Inside the cast shin of a leg prosthesis, one part must tie both knee bearings together and stop the knee at each end of its travel. Measured from the knee axis, x forward, z up, mm:

1. Shin's inside: 63 wide down to z −12, narrowing to 62.3 at z −32; front wall at x 49.
2. Bearing inserts, 21.9 in diameter, enter from both sides on the axis.
3. The knee head turns between them. Keep 15.5 to each side of the middle free behind x 20.
4. Straight leg: the head's flat underside stands at z 3. Two rubber pads, 12 across and 6 thick, meet it at x 29.5, 7.5 to each side. They take 9.1 kN together.
5. Bent leg: the head's plate has a flat underside 19.5 from the axis. Two pads, 8 across and 6 thick, meet it at 120 degrees, 18.5 behind the axis along the plate and 24.5 to each side. Metal may meet at 123 degrees.
6. An electronics carrier hangs from a flat at z −10 by two M3 screws at x 40.4, 9.5 to each side.
7. A sensor lead runs down the far wall from y 30.

Need: 600 yearly.

The straight-leg stop sets the section. Its 9.1 kN bends a bridge between two side arms: 4.55 kN × 17.5 mm = 80 N m. The bridge is 11 mm deep and about 28 mm long from back to front. It is weakest 8.5 mm from the middle, where the pad pockets and the seats and holes of the M3 screws all cut it. There 4.55 kN × 16.5 mm = 75 N m puts about 310 MPa on its top face. I mill it from 7075, which yields near 480.

At the bridge the outside follows the shin's inner wall with 0.25 mm for epoxy, so the load also spreads into the casting. Each arm is a ring of 17 mm radius round a 22 mm bore, which leaves 6 mm of metal. The fork is 38 mm wide inside and open behind.

Pad pockets are 1 mm wider than the pads. A pressed pad first swells to fill its pocket and then stiffens. Two tails reach down and meet the head's plate at 123 degrees, 3 degrees after the pads. Near z −32 the shin has narrowed to 62.3 mm inside, so tails as wide as the bridge, 62.5 mm, would foul it by 0.1 mm a side. Below z −18, just under the bearing rings, I therefore take 0.4 mm off the outside of each tail, which leaves 0.3 mm a side for epoxy at their ends. The M3 heads are sunk 3.5 mm, below the head's path. A 5 mm slot in the far side passes the sensor lead.

The part in build123d (millimetres):

```python
"""Yoke."""

from bisect import bisect
from collections import namedtuple
from itertools import accumulate
from math import atan2, copysign, cos, hypot, pi, radians, sin, sqrt
from build123d import *

KNEE_X = 5
MOST_FLEXION = 120
HOLLOW_ROWS = [  # the frame's inside: its wall is 3 to 4 in front and behind, 4.5 to 5 at the sides, and 6 at the neck and round the opening
    (-196, 18, -18, 18, 0, 2, 2),
    (-185, 19.3, -19.3, 19.3, 0, 2, 2),
    (-154, 24, -23.3, 24.3, 1, 3.1, 2.1),
    (-122, 25.5, -26, 27.8, 2, 3.3, 2.2),
    (-90, 26.4, -27.4, 33.5, 4, 2.7, 2.2),
    (-74, 28.2, -27.8, 38.5, 4.5, 2.5, 2.2),
    (-60, 28.8, -28.2, 42.9, 5, 2.5, 2.2),
    (-30, 31.2, -29.5, 51.4, 5, 2.5, 2.8),
    (-12, 31.5, -30.5, 54, 5, 2.5, 3.2),
    (26, 32, -31, 54.5, 5, 2.5, 3.4),
]
INSERT_D = 22
NOSE_UNDER = 3
PLATE_UNDER = 19.5
CORNER_R = 4.5
YOKE_R, YOKE_GAP, YOKE_CORNER, FORK_HALF = 17, 0.25, 6.5, 19
BRIDGE_X, BRIDGE_TOP, BRIDGE_UNDER = 21, 1, -10
TAIL, TAIL_THICK, TAIL_R, CUSHION = 25, 14, 4, 3  # the flexion stop, along the head's plate; degrees that the pads give before metal meets
TAIL_EASE, EASED_FROM = 0.4, -18  # off the outside of each tail, from that height down, as the frame narrows there
PAD_THICK, PAD_ROOM = 6, 1  # a pad fills its pocket when pressed by 1 mm
PAD_D, PAD_X, PAD_Y = 12, 29.5, 7.5  # 50 N m presses the two by 1.8 degrees
FLEXION_PAD_D, FLEXION_PAD_X, FLEXION_PAD_Y = 8, -18.5, 24.5
LEAD_SLOT_WIDTH, LEAD_SLOT_Y, LEAD_SLOT_SLANT = 5, 28.5, 25  # down and forward, past the flexion pad
CARRIER_X, CARRIER_TILT, SHEET, BEND_R = 36.5, 12, 1.5, 1.5
LIP_NUT = 8
LIP_NUT_Y = 9.5
LIP_SCREW_SUNK = 3.5
TILTED = Plane((CARRIER_X, 0, BRIDGE_UNDER), (-sin(radians(CARRIER_TILT)), 0, -cos(radians(CARRIER_TILT))), (-cos(radians(CARRIER_TILT)), 0, sin(radians(CARRIER_TILT))))
UP = (Align.CENTER, Align.CENTER, Align.MIN)
Drilled = namedtuple("Drilled", "at along d depth thread pitch tapped ream", defaults=(0, 0, 0, 0))


def drill(*holes):
    """Cuts holes in the piece being built. Threads stand at their major diameter."""
    for hole in holes:
        with Locations(Plane(hole.at, z_dir=hole.along)):
            Cylinder(hole.d / 2, hole.depth, align=UP, mode=Mode.SUBTRACT)
            if hole.thread:
                Cylinder(hole.thread / 2, hole.tapped, align=UP, mode=Mode.SUBTRACT)


def corners_near(sketch, *points):
    return [sketch.vertices().sort_by_distance((x, y, 0))[0] for x, y in points]


def belt(*circles):
    """The outline that a taut band takes round circles (x, y, r), given anticlockwise."""
    ends = []
    for (x0, y0, r0), (x1, y1, r1) in zip(circles, [*circles[1:], circles[0]]):
        far = hypot(x1 - x0, y1 - y0)
        a = atan2(y1 - y0, x1 - x0) - atan2(sqrt(far**2 - (r0 - r1) ** 2), r0 - r1)
        ends += [(x0 + r0 * cos(a), y0 + r0 * sin(a)), (x1 + r1 * cos(a), y1 + r1 * sin(a))]
    with BuildSketch(mode=Mode.PRIVATE) as outline:
        Polygon(*dict.fromkeys(ends), align=None)
        for x, y, r in circles:
            if r:
                with Locations((x, y)):
                    Circle(r)
    return outline.sketch


def cross_section(z, half, back, front, mid, n_front, n_back):
    """A level outline of two half superellipses that meet at the widest line."""
    edges = []
    for reach, n in ((front - mid, n_front), (back - mid, n_back)):
        turns = [k * pi / 400 for k in range(401)]
        fine = [Vector(mid + reach * (abs(sin(t)) ** (2 / n) if 0 < k < 400 else 0), half * copysign(abs(cos(t)) ** (2 / n), cos(t)), z) for k, t in enumerate(turns)]
        run = [0, *accumulate((b - a).length for a, b in zip(fine, fine[1:]))]
        spots = [(bisect(run, s := run[-1] * k / 16) - 1, s) for k in range(1, 16)]
        points = [fine[0], *(fine[i] + (fine[i + 1] - fine[i]) * ((s - run[i]) / (run[i + 1] - run[i])) for i, s in spots), fine[-1]]
        ways = [Vector(way * copysign(run[-1] / 16, reach), 0, 0) for way in (1, -1)]
        edges.append(Edge.make_spline(points, ways, parameters=list(range(17)), scale=False))
    return Wire(edges)


def inset(rows, wall):
    """The rows of a surface that lies wall inside, measured square to it."""
    for k, row in enumerate(rows):
        a, b = rows[max(k - 1, 0)], rows[min(k + 1, len(rows) - 1)]
        w, back, front = (wall * hypot(1, (b[i] - a[i]) / (b[0] - a[0])) for i in (1, 2, 3))
        yield (row[0], row[1] - w, row[2] + back, row[3] - front, *row[4:])


def across(sketch, half, mode):
    """Runs a side view through the piece being built, to both sides."""
    extrude(sketch, amount=half, both=True, mode=mode)


def yoke_plan(ease=0):
    """The inside of the frame at the bridge, less the epoxy and that ease."""
    _, *row = list(inset(HOLLOW_ROWS, YOKE_GAP + ease))[-2]
    return Pos(-KNEE_X, 0) * Face(cross_section(0, *row))


def yoke_pocket():
    with BuildSketch(mode=Mode.PRIVATE) as pocket:
        with Locations((BRIDGE_X - 40, 0)):
            RectangleRounded(80, 2 * FORK_HALF, YOKE_CORNER)
    return pocket.sketch


def yoke_side_view():
    """Bearing ring, bridge, and the tail that the head's plate meets when the flexion pads are pressed flat."""
    def under_plate(x, z):
        at = (Rot(0, -MOST_FLEXION - CUSHION, 0) * Pos(x, 0, PLATE_UNDER + z)).position
        return at.X, at.Z

    with BuildSketch(Plane.XZ, mode=Mode.PRIVATE) as view:
        add(belt((0, 0, YOKE_R), (*under_plate(-TAIL / 4, 0), 0), (*under_plate(-TAIL, 0), 0), (*under_plate(TAIL_R - TAIL, TAIL_R - TAIL_THICK), TAIL_R)))
        Polygon((0, BRIDGE_UNDER), (60, BRIDGE_UNDER), (60, BRIDGE_TOP), (0, BRIDGE_TOP), align=None)
        fillet(corners_near(view, (YOKE_R, BRIDGE_TOP), (sqrt(YOKE_R**2 - BRIDGE_UNDER**2), BRIDGE_UNDER)), CORNER_R)  # runs out before the bridge begins
    return view.sketch


PADS = [Pos(PAD_X, y, NOSE_UNDER) for y in (-PAD_Y, PAD_Y)]
FLEXION_PADS = [Rot(0, -MOST_FLEXION, 0) * Pos(FLEXION_PAD_X, y, PLATE_UNDER) for y in (-FLEXION_PAD_Y, FLEXION_PAD_Y)]
PAD_POCKETS, FLEXION_POCKETS = ([Drilled(tuple(place.position), tuple(-Plane(place).z_dir), d + PAD_ROOM, PAD_THICK) for place in places] for places, d in ((PADS, PAD_D), (FLEXION_PADS, FLEXION_PAD_D)))
LIP_ROOT = (BEND_R + SHEET - BEND_R * sin(radians(CARRIER_TILT))) / cos(radians(CARRIER_TILT))  # where the carrier's bend begins
LIP_SCREW_X = TILTED.from_local_coords((LIP_ROOT, 0, -BEND_R)).X + LIP_NUT - KNEE_X
LIP_SCREWS = [Drilled((LIP_SCREW_X, y, BRIDGE_TOP), (0, 0, -1), 3.8, BRIDGE_TOP - BRIDGE_UNDER) for y in (-LIP_NUT_Y, LIP_NUT_Y)]
LIP_SEATS = [hole._replace(d=6.2, depth=LIP_SCREW_SUNK) for hole in LIP_SCREWS]

# Carries both end stops and roofs the electronics bay
with BuildPart() as yoke:
    extrude(Pos(0, 0, EASED_FROM) * yoke_plan(), amount=60, dir=(0, 0, 1))
    extrude(Pos(0, 0, EASED_FROM) * yoke_plan(TAIL_EASE), amount=40, dir=(0, 0, -1))
    across(yoke_side_view(), 40, Mode.INTERSECT)
    extrude(yoke_pocket(), amount=40, both=True, mode=Mode.SUBTRACT)
    drill(Drilled((0, -40, 0), (0, 1, 0), INSERT_D, 80), *PAD_POCKETS, *FLEXION_POCKETS, *LIP_SCREWS, *LIP_SEATS)
    with Locations(Rot(0, -LEAD_SLOT_SLANT, 0) * Pos(0, LEAD_SLOT_Y, 0)):
        Box(LEAD_SLOT_WIDTH, 10, 40, align=(Align.CENTER, Align.MIN, Align.MAX), mode=Mode.SUBTRACT)

result = yoke.part
```
